The carriage moves a syringe tip's piston through 50.5 mm. Datum: its upper end, the housing's seam plane and the centre plane.
- Housing: floor 13 mm behind the seam, guides about 15.1 mm apart, reaching 0.8 mm in front of the seam; two end stops, 26 mm down with the carriage lowered; cover 7 mm in front. The cover's slot is 10 mm wide; with the carriage lowered it is 15.6 mm wide from 9.8 mm down.
- Piston: end 6.5 to 7 mm across, axis 3 mm behind, top 17.8 mm down, entering from the front; 7 N pull, up to 37 N push.
- Clamp lever: 2 mm pin, 3 mm in front, 14.5 mm down, cheeks 10.8 mm apart, with a 5 mm spring washer. Its clip presses inward at 32 mm down, up to 45 N a side, arms 9.2 mm apart when free.
- Filling lever: stem 9.2 × 6.4 mm, centred 5 mm down; 30 N, 25 mm in front.
- Rack: head 10 × 6.8 mm from 1.7 mm down, face 3.9 mm behind; shared 2.9 mm screw.
- Drag pad: 4 mm, 13 mm down, with spring.
- 20,000 a year.

Sliding and springing in one piece point to acetal, injection moulded and parted through the jaws.

The finger pulls 28 mm off the piston's axis. With only the 9.2 mm head under the cover, the carriage would jam at a friction of 9.2/56 = 0.16. Two shoes beside the wide part of the slot reach 31.3 mm down and raise that to 0.56. Each shoe starts 7.2 mm from the centre plane and so overlaps its post by over 0.1 mm right to the front. If it started at 7.4 mm, the draft would leave a slit between them, 2.6 mm deep and at most 0.05 mm wide, which no mould can form.

Each jaw is 1.2 mm thick and has two V teeth. A 7 mm piston spreads it 0.65 mm at the teeth, 14.5 mm from its root: 1.5 × 2,700 × 1.2 × 0.65/14.5² = 15 MPa, low enough for repeated use. Outside, a wedge lets the clip ride up to a nearly flat land, where it stays. A wall behind the piston's end takes the push, so the teeth carry only the pull.

Sockets key the rack and the filling lever, and one screw draws both together. Two ears carry the clamp's pin, one with a pocket for the washer.

CAD program (CadQuery, mm):

```python
"""Carriage."""

import cadquery as cq

WIDTH = 33
FRONT = -9
WALL, COVER_WALL = 2.5, 2
RIB_DRAFT = 0.6
GRIP = 15.5
LARGE_CLEAR = 3.1
PLAY = 0.2
TIP_X = 3
GROOVE_Y = (166, 175.5)
PISTON_D = 7
PISTON_REACH = 27.5
DECK_END = 80
CREST = 4
RACK_W = 7
RACK_FACE = CREST - 0.1
STROKE = 50.5
RACK_HEAD_Y, RACK_HEAD_W = (1.7, 8.5), 10
PIN_D = 2
RUN = 0.2
CARRIAGE_W = 15
CARRIAGE_L = 26
CARRIAGE_SPLIT = 2
SOCKET_L = 9.2
GUIDE_PLAY = 0.15
FLOOR = GRIP - WALL
SHOE_X, SHOE_Y, SHOE_Z, SIDE_T = -1, (23.2, 31.3), 9.15, 1.9  # two shoes run under the cover, beside its mouth, and keep the carriage from cocking
SHOE_IN = 7.2  # a shoe's inner side, far enough inside its post that the draft opens no slit between them
STEM_Y, STEM_L, STEM_W = 5, 6.2, 9
PAD_Y = 13
PAD_D = 4
PISTON_TOP = GROOVE_Y[1] - PISTON_REACH - DECK_END - STROKE
JAW_T, JAW_X, JAW_LINE = 1.2, (-1, 7), [(PISTON_TOP - 0.5, PISTON_D / 2 + 0.25), (22, PISTON_D / 2 + 0.25), (29, 3.3), (34.5, 3.3)]  # a jaw's inner face
JAW_TEETH, JAW_BITE, WEDGE_Y, WEDGE_L, WEDGE_Z = (31, 33), 0.45, 32, 2, 4.8  # the clip nips the empty jaws by 0.2; a piston spreads it to 0.7, and it presses with 45 N
WAVE_GAP = 0.6
WAVE_D = 5
CLAMP_AT = (-3, 14.5)
CLAMP_IN = 5.4
EAR_R = 3.5
WAVE_SEAT = CLAMP_IN - WAVE_GAP - 0.05
YOKE_X, YOKE_Y = (-3.8, 0.5), (EAR_R + 0.3, 7.5)  # the bar between the clamp's cheeks, from its pin


def facing(x0, x1, y=0, z=0):
    """A workplane at depth x0 that looks towards x1, with its local x along y."""
    way = 1 if x1 > x0 else -1
    return cq.Workplane(cq.Plane((x0, y, z), (0, 1, 0), (way, 0, 0)))


def block(x0, x1, y0, y1, width, z=0, draft=RIB_DRAFT):
    """A drafted rib or pocket, at full size at depth x0."""
    return facing(x0, x1, (y0 + y1) / 2, z).rect(y1 - y0, width).extrude(abs(x1 - x0), taper=draft)


def post(x0, x1, y, z, d, draft=RIB_DRAFT):
    """A drafted boss or hole, at full size at depth x0."""
    return facing(x0, x1, y, z).circle(d / 2).extrude(abs(x1 - x0), taper=draft)


def both_sides(plane, points):
    """A closed outline and its mirror image across the local x axis."""
    return plane.polyline(points).close().polyline([(u, -v) for u, v in points]).close()


def jaws():
    # Two springy jaws, each with two V teeth for the piston and a wedge for the clip
    mid, inner = CARRIAGE_SPLIT, JAW_LINE[-1][1]
    teeth = [point for y in JAW_TEETH for point in ((y - JAW_BITE, inner), (y, inner - JAW_BITE), (y + JAW_BITE, inner))]
    outline = [*JAW_LINE[:-1], *teeth, JAW_LINE[-1], *[(y, z + JAW_T) for y, z in JAW_LINE[::-1]]]
    lower, upper = [
        both_sides(facing(mid, end), outline).extrude(abs(end - mid), taper=RIB_DRAFT) for end in JAW_X
    ]
    wedge = [(JAW_X[0] + 0.1, inner + JAW_T - 0.1), (TIP_X + 3, inner + JAW_T - 0.1), (TIP_X + 1.5, WEDGE_Z - 0.05), (mid, WEDGE_Z)]
    wedges = both_sides(cq.Workplane("XZ", origin=(0, WEDGE_Y, 0)), wedge).extrude(WEDGE_L / 2, both=True)
    return (
        lower.union(upper)
        .cut(block(JAW_X[0] - 0.1, mid - 0.2, JAW_LINE[1][0], 40, PISTON_D + 0.4, draft=20))  # the piston's lead-in
        .union(wedges)
    )


def make_carriage():
    # From its upper end
    mid, back, front = CARRIAGE_SPLIT, FLOOR - GUIDE_PLAY, FRONT + COVER_WALL + GUIDE_PLAY
    x, y = CLAMP_AT
    ears = (
        cq.Workplane("XY")
        .moveTo(mid, SOCKET_L - 0.5)
        .lineTo(mid, y + EAR_R)
        .lineTo(x, y + EAR_R)
        .tangentArcPoint((x - EAR_R, y), relative=False)
        .lineTo(x - EAR_R, SOCKET_L - 0.5)
        .close()
        .extrude(WIDTH / 2, both=True)
        .intersect(block(mid, -10, 0, CARRIAGE_L, 2 * (CLAMP_IN - PLAY)))
        .cut(block(-10, mid, 0, CARRIAGE_L, PISTON_D + 0.6))
    )
    ears = (  # the pocket holds the spring washer while the clamp goes on
        ears.copyWorkplane(cq.Workplane("XY", origin=(0, 0, CLAMP_IN)))
        .pushPoints([CLAMP_AT])
        .cboreHole(PIN_D + RUN, WAVE_D + 0.2, CLAMP_IN - WAVE_SEAT, 2 * CLAMP_IN)
    )
    carriage = (
        block(mid, back, 0, PISTON_TOP, CARRIAGE_W)
        .union(block(mid, front, 0, SOCKET_L, CARRIAGE_W))
        .union(ears)
        .union(jaws())
        .union(block(mid, JAW_X[0] - 0.2, PISTON_TOP - 1.6, PISTON_TOP, PISTON_D + 2))  # backs the piston's end
    )
    for side in (1, -1):  # side walls, on which the shut clamp rests, and a post with a shoe on each
        wall = side * (CARRIAGE_W - SIDE_T) / 2
        for end, start in ((back, PISTON_TOP - 1), (x + YOKE_X[1], y + YOKE_Y[0]), (front, SHOE_Y[0])):
            carriage = carriage.union(block(mid, end, start, CARRIAGE_L, SIDE_T, wall))
        carriage = carriage.union(block(SHOE_X, front, *SHOE_Y, SHOE_Z - SHOE_IN, side * (SHOE_Z + SHOE_IN) / 2))
    return (
        carriage
        .cut(block(front, mid, STEM_Y - STEM_L / 2 - PLAY, STEM_Y + STEM_L / 2 + PLAY, STEM_W + 2 * PLAY))  # socket of the filling lever
        .cut(block(back, RACK_FACE, RACK_HEAD_Y[0] - 0.15, RACK_HEAD_Y[1] + 0.1, RACK_HEAD_W + 2 * PLAY))  # seat of the rack
        .cut(block(back, RACK_FACE, -1, STEM_Y, RACK_W + 2 * PLAY))
        .cut(post(mid, CREST, STEM_Y, 0, LARGE_CLEAR, 0))
        .cut(block(back, CREST, RACK_HEAD_Y[1] + 1.7, PISTON_TOP - 1.7, CARRIAGE_W - 3.4))
        .union(post(CREST, back, PAD_Y, 0, PAD_D + 3))
        .cut(post(back, CREST, PAD_Y, 0, PAD_D + 0.3))  # bore of the drag pad
    )


result = make_carriage()
```
